- Holds down the outer ring of the ball bearing that carries a rotary table, and bears the mark against which the table's degree scale is read.
- Heights from the body's top face, radii from the rotation axis.
- Bearing: outer ring 30 across, its top at 2.0; nothing may touch the parts inside 24 across.
- Body: six M3 threads, 6.4 deep, on a 35 circle from 0°; a 3 mm dowel on that circle at 30°, 2.5 proud.
- Turning table above: 45 across, underside at 5.0, with a 25 mm hub through the middle. Its scale is read at -90°.
- M6 screws with heads 10 across go down into the body from above, 30 from the axis on either side.
- Load: 75 N upward through the bearing.
- Chips and dust fall from above.
- 3,000 a year.

The ring has to press on the bearing and never on the body. Its seat is 1.8 deep over a bearing that stands 2.0 proud, so 0.2 mm stays open beneath. The seat's 30.04 bore centres the ring on the bearing itself.

It is turned in 6061-T6, then drilled, marked and anodised. The 26 mm bore leaves a 2 mm lip on the outer ring and 0.5 mm around the hub. The top lies at 4.5, again 0.5 below the table, which keeps the path for chips narrow.

At 46 across it shows 0.5 mm beyond the table's rim for the index line, and stays 2 mm from the M6 heads. Button-head M3 screws sink into 1.8 mm counterbores with 2.5 mm of metal under them, but 0.7 mm at their inner edge, which reaches 0.6 mm over the seat; there the lip rests on the bearing. Each carries 75 / 6 = 12.5 N. The dowel hole is free at 3.2 mm; it only sets the angle.

The part in FreeCAD (millimetres):

```python
"""Retainer; z = 0 is its underside, 0.2 above the body's top face.

HEIGHT, UPPER_Z, RETAINER_Z and RETAINER_TOP count from the body's base, 34 below that face.
"""

import math
import FreeCAD as App
import Part
from FreeCAD import Vector

HEIGHT = 34
EDGE = 0.3
UPPER_D = 30
UPPER_W = 7
UPPER_Z = 29
DOWEL_FREE_D = 3.2
RETAINER_D, RETAINER_TOP = 46, 38.5
RETAINER_GAP = 0.2  # over the body, so that the retainer always bears on the outer ring
RETAINER_Z = HEIGHT + RETAINER_GAP
RETAINER_H = RETAINER_TOP - RETAINER_Z
RETAINER_BORE, RETAINER_SEAT_D, RETAINER_SEAT_H = 26, UPPER_D + 0.04, UPPER_Z + UPPER_W - RETAINER_Z
RETAINER_PCD, RETAINER_SCREWS, RETAINER_PIN_ANGLE = 35, 6, 30
RETAINER_HOLE_D, RETAINER_CBORE_D, RETAINER_CBORE_H = 3.4, 6.2, 1.8
INDEX_ANGLE = -90
TICK_D, TICK_DEPTH = 1, 0.12


def polar(radius, angle):
    return Vector(radius * math.cos(math.radians(angle)), radius * math.sin(math.radians(angle)), 0)


def turned(outline):
    """A solid of revolution about Z, from (diameter, z) corners."""
    points = [Vector(d / 2, 0, z) for d, z in outline]
    profile = Part.Face(Part.makePolygon(points + points[:1]))
    return profile.revolve(Vector(0, 0, 0), Vector(0, 0, 1), 360)


RETAINER_HOLES = [polar(RETAINER_PCD / 2, 360 / RETAINER_SCREWS * k) for k in range(RETAINER_SCREWS)]
RETAINER_PIN = polar(RETAINER_PCD / 2, RETAINER_PIN_ANGLE)


def tick_place(rim_d, angle):
    return polar(rim_d / 2 + TICK_D / 2 - TICK_DEPTH, angle)


ring = turned([
    (RETAINER_SEAT_D, RETAINER_SEAT_H), (RETAINER_SEAT_D, EDGE), (RETAINER_SEAT_D + 2 * EDGE, 0),
    (RETAINER_D, 0), (RETAINER_D, RETAINER_H - EDGE), (RETAINER_D - 2 * EDGE, RETAINER_H),
    (RETAINER_BORE + 2 * EDGE, RETAINER_H), (RETAINER_BORE, RETAINER_H - EDGE), (RETAINER_BORE, RETAINER_SEAT_H),
])
for place in RETAINER_HOLES:
    ring = ring.cut(Part.makeCylinder(RETAINER_HOLE_D / 2, RETAINER_H, place))
    cbore_base = place + Vector(0, 0, RETAINER_H - RETAINER_CBORE_H)
    ring = ring.cut(Part.makeCylinder(RETAINER_CBORE_D / 2, RETAINER_CBORE_H, cbore_base))
ring = ring.cut(Part.makeCylinder(DOWEL_FREE_D / 2, RETAINER_H, RETAINER_PIN))
# Index line for the table's scale
ring = ring.cut(Part.makeCylinder(TICK_D / 2, RETAINER_H, tick_place(RETAINER_D, INDEX_ANGLE)))

result = ring.removeSplitter()
Part.show(result)
```
